- Joins a pillar drill's round table to its bracket. The table tilts 45 degrees each way and turns on its own axis.
- Datum: the centre of the bracket's upright face, 66 mm across.
- Bracket: a central M12 thread for an M12 x 30 bolt with a 2.5 mm lock washer, worked by a ring spanner. The bolt needs 15 mm of thread. A 5.6 mm hole, 25 mm below, is for locating the table level. An angle scale round the edge is read at the top.
- Table: a spigot, 33.97 mm across and 46 mm long, hangs from a 46 mm hub. Its axis is 110 mm ahead, and the hub rests 32 mm up.
- Table lock: M8 x 35 hand lever.
- Load: 1,200 N down, 125 mm ahead.
- Chips and coolant. 5,000 a year.

The arm is a short cantilever with a joint at each end. Sand-cast iron gives it a hollow section, with one core for the channel and one for the socket.

- **Channel:** open below, with a 5 mm roof. The load stretches the top, where the roof puts most of the iron: about 1,200 x 111 = 133 N m near the root, or about 20 MPa in tension. The sides deepen toward the bracket, as the bending does.
- **Tilt joint:** a 66 mm flange matches the bracket's face. The bolt passes through a 12 mm end wall, which leaves 15.5 mm for its thread. The channel is about 34 mm wide there, so a ring spanner fits over the head. An M8 thread below takes a dog-point screw that finds level, and a notch on top reads the scale.
- **Table joint:** a 34 mm bore, 52 mm long, holds the whole spigot. A 3 mm slit at the front lets the M8 lever close it. The slit is cut after boring, so the bore is machined in a closed ring.

CAD program (CadQuery, mm):

```python
"""Table arm."""

import math
import cadquery as cq

COLUMN_D = 60
THROAT = 127
SPINDLE_Y = -(THROAT + COLUMN_D / 2)
LEAD_IN = 1
M8_CLEAR = 9
CAST_WALL, CAST_DRAFT, CAST_FILLET = 5, 1.5, 3
TILT_Y = -47
TILT_D = 66
TILT_FLANGE = 9
LUG_D = 26
SLIT = 3
ARM_HALF, ARM_LOW, ARM_TOP, ARM_SLOPE, ARM_BOSS_D, ARM_BOSS_LOW, ARM_BOSS_TOP = 18, -24, 22, 6, 46, -20, 32
ARM_REACH, TILT_HOLE_D = SPINDLE_Y - TILT_Y, 12.2
ARM_ROOT_HALF, ARM_TAPER, ARM_END_WALL = 22, 2.5, 12  # the arm widens toward its flange, so that a ring spanner goes over the tilt bolt
INDEX_Z = -25
ARM_LUG_Y, ARM_LUG_Z, ARM_SEAT_X, ARM_SEAT_D = -26, 13, 16.5, 16
SPIGOT_D = 34


def tan(degrees):
    return math.tan(math.radians(degrees))


def lean(length, draft=CAST_DRAFT):
    """How far a face with draft falls back over a length."""
    return length * tan(draft)


def arm_half():
    """The arm's outside on one side of the parting plane x = 0, with stock on the lever's seat."""
    y, wide = ARM_REACH, 50
    fall = lean(wide)

    # the hub, with draft on its lower end
    boss_ends = (
        cq.Workplane("XZ", origin=(0, y, 0))
        .polyline([
            (-wide, ARM_BOSS_LOW - fall),
            (wide, ARM_BOSS_LOW + fall),
            (wide, ARM_BOSS_TOP),
            (-wide, ARM_BOSS_TOP),
        ])
        .close()
        .extrude(wide, both=True)
    )
    boss = (
        cq.Workplane("XY", origin=(0, y, ARM_BOSS_LOW - 5))
        .moveTo(0, -ARM_BOSS_D / 2)
        .threePointArc((ARM_BOSS_D / 2, 0), (0, ARM_BOSS_D / 2))
        .close()
        .extrude(ARM_BOSS_TOP - ARM_BOSS_LOW + 10)
        .intersect(boss_ends)
    )

    # the clamp's lug
    radius = LUG_D / 2 - 0.1
    outlines = [
        cq.Workplane("YZ", origin=(x, y + ARM_LUG_Y + 10, ARM_LUG_Z))
        .rect(LUG_D + 20 - 2 * radius, LUG_D - 2 * radius)
        .offset2D(radius - lean(x))
        .val()
        for x in (0, ARM_HALF)
    ]
    lug = cq.Workplane(obj=cq.Solid.makeLoft(outlines, True)).faces(">X").edges().fillet(3.5)
    front = y - ARM_BOSS_D / 2
    hub = (
        boss.union(lug)
        .edges(cq.selectors.BoxSelector((-1, front - 2, -1), (20, y - 10, LUG_D + 1), boundingbox=True))
        .fillet(2)
    )

    # the beam between the flange and the hub
    above = (
        cq.Workplane("XZ", origin=(0, 10, 0))
        .polyline([(-wide, ARM_TOP + fall), (wide, ARM_TOP - fall), (wide, -wide), (-wide, -wide)])
        .close()
        .extrude(150)
    )
    below = (
        cq.Workplane(cq.Plane((0, -1, ARM_LOW), (1, 0, 0), (0, y + 1, -y * tan(ARM_SLOPE))))
        .polyline([(-wide, -fall), (wide, fall), (wide, 2 * wide), (-wide, 2 * wide)])
        .close()
        .extrude(150, both=True)
    )
    beam = (
        cq.Workplane("XY")
        .polyline([
            (0, -1),
            (ARM_ROOT_HALF + lean(-1, ARM_TAPER), -1),
            (ARM_ROOT_HALF + lean(y, ARM_TAPER), y),
            (0, y),
        ])
        .close()
        .extrude(wide, both=True)
        .intersect(above)
        .intersect(below)
        .faces(">X")
        .edges("not |Z")
        .fillet(3)
    )

    # the tilt flange, with draft on its back
    flange_ends = (
        cq.Workplane("XY")
        .polyline([(-wide, -TILT_FLANGE - fall), (wide, -TILT_FLANGE + fall), (wide, 0), (-wide, 0)])
        .close()
        .extrude(wide, both=True)
    )
    flange = (
        cq.Workplane("XZ", origin=(0, 5, 0))
        .moveTo(0, TILT_D / 2)
        .threePointArc((TILT_D / 2, 0), (0, -TILT_D / 2))
        .close()
        .extrude(2 * TILT_FLANGE)
        .intersect(flange_ends)
    )

    # fillets where the beam runs into the flange and the hub
    return (
        hub.union(beam)
        .union(flange)
        .edges()
        .filter(lambda e: 0.1 < e.BoundingBox().xmax < ARM_ROOT_HALF and e.Length() < 60 and e.Center().y > y)
        .fillet(CAST_FILLET)
    )


def arm_hollow():
    """The channel under the arm, in which the tilt bolt lies"""
    front, low, half = ARM_REACH + ARM_BOSS_D / 2 + CAST_FILLET + 1, ARM_LOW - 4, ARM_ROOT_HALF - CAST_WALL + 0.5
    narrow, broad = half + lean(front, ARM_TAPER), half + lean(-ARM_END_WALL, ARM_TAPER)
    return (
        cq.Workplane("XY", origin=(0, 0, low))
        .polyline([(narrow, front), (broad, -ARM_END_WALL), (-broad, -ARM_END_WALL), (-narrow, front)])
        .close()
        .extrude(ARM_TOP - CAST_WALL - low)
        .edges("|Z or >Z")
        .fillet(2.5)
    )


y, lug_y = ARM_REACH, ARM_REACH + ARM_LUG_Y

# the mark that the scale is read by
mark = (
    cq.Workplane("XZ")
    .polyline([(0, TILT_D / 2 - 0.5), (1, TILT_D / 2 + 0.5), (-1, TILT_D / 2 + 0.5)])
    .close()
    .extrude(TILT_FLANGE)
)

# the clamp's slit
slit = cq.Workplane("XY", origin=(0, lug_y - LUG_D, ARM_BOSS_LOW)).box(
    SLIT, y - lug_y + LUG_D, ARM_BOSS_TOP - ARM_BOSS_LOW, centered=(True, False, False)
)

half = arm_half().cut(mark).cut(slit)
arm = half.union(half.mirror("YZ")).cut(arm_hollow())

# the holes in the tilt face
arm = arm.cut(cq.Workplane("XZ").circle(TILT_HOLE_D / 2).extrude(ARM_END_WALL))
arm = arm.cut(cq.Workplane("XZ", origin=(0, 0, INDEX_Z)).circle(8 / 2).extrude(ARM_END_WALL + 1))  # M8

# the hub's bore, with the chamfer at its mouth
bore = (
    cq.Workplane("XZ", origin=(0, y, 0))
    .polyline([
        (0, ARM_BOSS_LOW),
        (SPIGOT_D / 2, ARM_BOSS_LOW),
        (SPIGOT_D / 2, ARM_BOSS_TOP - LEAD_IN),
        (SPIGOT_D / 2 + LEAD_IN, ARM_BOSS_TOP),
        (0, ARM_BOSS_TOP),
    ])
    .close()
    .revolve(360, (0, 0, 0), (0, 1, 0))
)
arm = arm.cut(bore)

# the lever's seat and the clamp bolt's holes
seat = cq.Workplane("YZ", origin=(ARM_SEAT_X, lug_y, ARM_LUG_Z)).circle(ARM_SEAT_D / 2).extrude(ARM_BOSS_D - ARM_SEAT_X)
arm = arm.cut(seat)
arm = arm.cut(cq.Workplane("YZ", origin=(0, lug_y, ARM_LUG_Z)).circle(M8_CLEAR / 2).extrude(ARM_HALF))
arm = arm.cut(cq.Workplane("YZ", origin=(0, lug_y, ARM_LUG_Z)).circle(8 / 2).extrude(-ARM_HALF))  # M8

result = arm
```
